This part shuts the 690 V contact chamber of a three-pole isolator and carries the snap drive on its front. Datum: the joint with the base, at the block's centre; x across, y up, z forward; mm.

**Behind:** base 81 × 104, poles 26 apart. Arc plates end at z −12.5, blades at −20.5; both need holding down. M8 clamp screws at y ±37 take a 4 mm key. Cable mouths, 14.5 wide, must be shut down to z −22.2. The carrier's bar, 13.5 wide, slides just under the joint; its peg, 12 wide, from y 0 to 4.5, comes through and travels 13 in x.

**In front:** a yoke 3.5 thick slides with the peg. The drive arm, bore 9.8, swings 68° about y −7 and needs end stops. Its spring hooks in at x 32, y 4.6, around z 18, and pushes with 3,000 N mm / 14.6 mm, about 205 N. A cap closes the drive at z 32.

Four screws pass at x ±42, y ±13. Volume: 4,000 a year.

Live metal lies behind this part and a hand-driven mechanism in front, so it is one insulating moulding in flame-retardant, glass-filled PA6.

A 2 mm plate covers the whole base. The drive's housing on it is only 67 mm high, which leaves the clamp screws reachable from the front. Their 5.5 mm holes pass the key but hold back the M8 screws.

The arm turns on a 9.6 mm spigot that is closed at its foot, so there is no opening to the chamber. The peg's slot is 26 mm long, for 12 mm of peg and 13 mm of travel, and the carrier's bar covers it.

Skirts 6 mm deep hang inside each pole's walls and lengthen the leakage path through the joint. Ribs hold down blades and arc plates, and tongues shut the cable mouths.

The spring's anchor is an 8 mm boss. Alone it would see 205 × 16.3 / 50, about 67 MPa, at its foot. A 3 mm rib therefore ties it to the side wall.

The part in CadQuery (millimetres):

```python
"""Switch cover."""

from math import asin, atan2, cos, degrees, hypot, radians, sin, tan
import cadquery as cq

DRAFT = 0.7
RIB = 1.5
PLAY = 22
BLOCK_W = 81
BLOCK_H = 104
DECK_H = 67
BASE_D = 41.5
COVER_D = 32
WALL = 2.4
FLOOR = 2
BOSS_D = 7
BOSS_PITCH = (84, 26)
POLE = 26
SPINDLE_Y = -7
SKIRT = 6
CLAMP_L = 15
CLAMP_Y = 37
MOUTH_W = 14.5
MOUTH_TOP = 19.3
KEY_HOLE = 5.5
BLADE_T = 3
BLADE_Z = 18
BLADE_TIP = 7
BLADE_NECK = 4.5
SHOULDER_Y = 22
BRIDGE_W = 6
STROKE = 13
BREAK = 6
ARC_L = 13.5
ARC_H = 19
ARC_WALL = 3
BAR_W = 13.5
PEG_W = 12
PEG_T = 4.5
YOKE_T = 3.5
CONTACT_Z = BLADE_Z + BLADE_T / 2
BLADE_X = (BRIDGE_W - STROKE) / 2 + BREAK
ARM_T = 3
ARM_END = 3.5
ARM_TAIL = 23
ARM_JOURNAL = 9.6
EYE_R = 22
EYE_ANGLE = -70
THROW, ARM_Z = 90 - PLAY, FLOOR + YOKE_T + 0.3
WIRE = 3
COIL_R = 9
COIL_PITCH = 3.2
LEG = 13
HOOK_R = 4.8
ANCHOR_R = 34
TURNS = 4.5
ARM_EYE, ANCHOR = [
    cq.Vector(-r * sin(radians(EYE_ANGLE + a)), r * cos(radians(EYE_ANGLE + a)) + SPINDLE_Y, 0)
    for r, a in ((EYE_R, THROW / 2), (ANCHOR_R, 0))
]
CHORD = ANCHOR - ARM_EYE
SPLAY = degrees(asin(CHORD.Length / 2 / hypot(LEG, COIL_R)) - atan2(COIL_R, LEG))
WRAP = TURNS * 360 - 2 * SPLAY
EYE_Z, COIL_H = ARM_Z + ARM_T + WIRE + HOOK_R, COIL_PITCH * WRAP / 360
ANCHOR_TOP = EYE_Z + COIL_H - 2 * HOOK_R


def post(d, z0, z1, at, taper=DRAFT):
    """Round bosses or holes from z0 to z1, which narrow on the way by the taper."""
    r, h = d / 2, abs(z1 - z0)
    return cq.Workplane("XY").newObject([
        cq.Solid.makeCone(r, r - h * tan(radians(taper)), h, cq.Vector(x, y, z0), cq.Vector(0, 0, z1 - z0))
        for x, y in at
    ])


def pad(w, h, z0, z1, at=((0, 0),), taper=DRAFT, r=0):
    """Rectangular ribs or pockets, likewise; r rounds their corners."""
    depth = abs(z1 - z0)
    if taper < 0:  # drawn from the wide end
        grow = depth * tan(radians(-taper))
        w, h, r = w + 2 * grow, h + 2 * grow, r + grow if r else 0
        z0, z1, taper = z1, z0, -taper
    outline = cq.Sketch().rect(w, h)
    if r:
        outline = outline.vertices().fillet(r)
    solid = cq.Workplane("XY").placeSketch(outline).extrude(depth, taper=taper).val()
    turn = 0 if z1 > z0 else 180
    return cq.Workplane("XY").newObject([
        solid.moved(cq.Location((x, y, z0), (turn, 0, 0))) for x, y in at
    ])


def poles(y, x=0):
    """The same place at both ends of the three poles."""
    return [(x + k * POLE, end * y) for end in (1, -1) for k in (-1, 0, 1)]


BOSSES = [(i * BOSS_PITCH[0] / 2, j * BOSS_PITCH[1] / 2) for i in (1, -1) for j in (1, -1)]
SEAT_Y = CLAMP_Y - CLAMP_L / 2 - 0.8
ARC_TOP = CONTACT_Z + ARC_H / 2
SHOULDER_X = (POLE - WALL) / 2 - 0.2
ARC_X = BLADE_X - BREAK / 2
NECK_W = SHOULDER_X - BLADE_NECK + 0.7
NECKS = poles(SHOULDER_Y - ARC_WALL / 2, SHOULDER_X - NECK_W / 2)

anchor, spindle, blade = [(ANCHOR.x, ANCHOR.y)], [(0, SPINDLE_Y)], BLADE_Z + BLADE_T - BASE_D
start, end, tie = BAR_W / 2 + 0.2, BLOCK_H / 2 - WALL, (BLOCK_W - WALL) / 2 - ANCHOR.x

# plate and tray
cover = (
    pad(BLOCK_W, BLOCK_H, 0, FLOOR, r=WALL + 1)
    .union(post(KEY_HOLE + 3, 0, SKIRT, poles(CLAMP_Y)))
    .union(pad(BLOCK_W, DECK_H, 0, COVER_D, r=WALL + 1))
    .cut(pad(BLOCK_W - 2 * WALL, DECK_H - 2 * WALL, FLOOR, COVER_D, taper=-DRAFT, r=1))
    .union(post(BOSS_D, 0, COVER_D, BOSSES))
    .cut(post(KEY_HOLE, 0, SKIRT, poles(CLAMP_Y), -DRAFT))  # the key passes, the screw stays captive
)

for side in (1, -1):  # skirts cover the joint on both sides of each pole: 14 mm of creepage
    cover = cover.union(pad(RIB, end - start, 0, -SKIRT, poles((start + end) / 2, side * ((POLE - RIB) / 2 - 1.1))))

cover = (
    cover
    .union(pad(MOUTH_W + 0.5, WALL, 0, MOUTH_TOP - BASE_D, poles(BLOCK_H / 2 - 1.5)))  # tongues shut the mouths above the cables
    .union(pad(NECK_W, FLOOR, 0, blade, NECKS + poles(SEAT_Y - 1.3)))  # these hold the fixed contacts down
    .union(pad(BREAK + 1, FLOOR, 0, ARC_TOP + 0.1 - BASE_D, poles(BLADE_TIP + ARC_L - 3, ARC_X)))  # and these the arc plates
    .union(post(BOSS_D + 1, FLOOR, ANCHOR_TOP, anchor))  # anchor of the snap spring, tied to the wall
    .union(pad(tie, ARC_WALL, FLOOR, ANCHOR_TOP, [(ANCHOR.x + tie / 2, ANCHOR.y)]))
    .cut(post(WIRE + 0.4, ANCHOR_TOP, FLOOR, anchor))
    .cut(post(4.4, COVER_D, 0, BOSSES))
    .union(post(ARM_JOURNAL, FLOOR, ANCHOR_TOP, spindle, 1))  # the arm turns on this closed spigot
    .cut(post(ARM_JOURNAL - 2 * WALL - 0.4, ANCHOR_TOP, FLOOR, spindle, 1))
    .union(pad(POLE, FLOOR, FLOOR, FLOOR + YOKE_T, [(x, -FLOOR / 2 - 0.2) for x in (POLE, -POLE)]))  # guides of the yoke
    .cut(pad(PEG_W + STROKE + 1, PEG_T + 0.8, 0, FLOOR, [(0, PEG_T / 2)], -DRAFT))  # the carrier's bar covers this slot
)

for i in (1, -1):  # stops for the arm's tail
    stop = pad(3.1, 17, FLOOR, ARM_Z + ARM_T, [(i * (ARM_END + 1.5), -ARM_TAIL - 2.5)])
    cover = cover.union(stop.rotate((0, 0, 0), (0, 0, 1), i * THROW / 2).translate((0, SPINDLE_Y, 0)))

result = cover
```
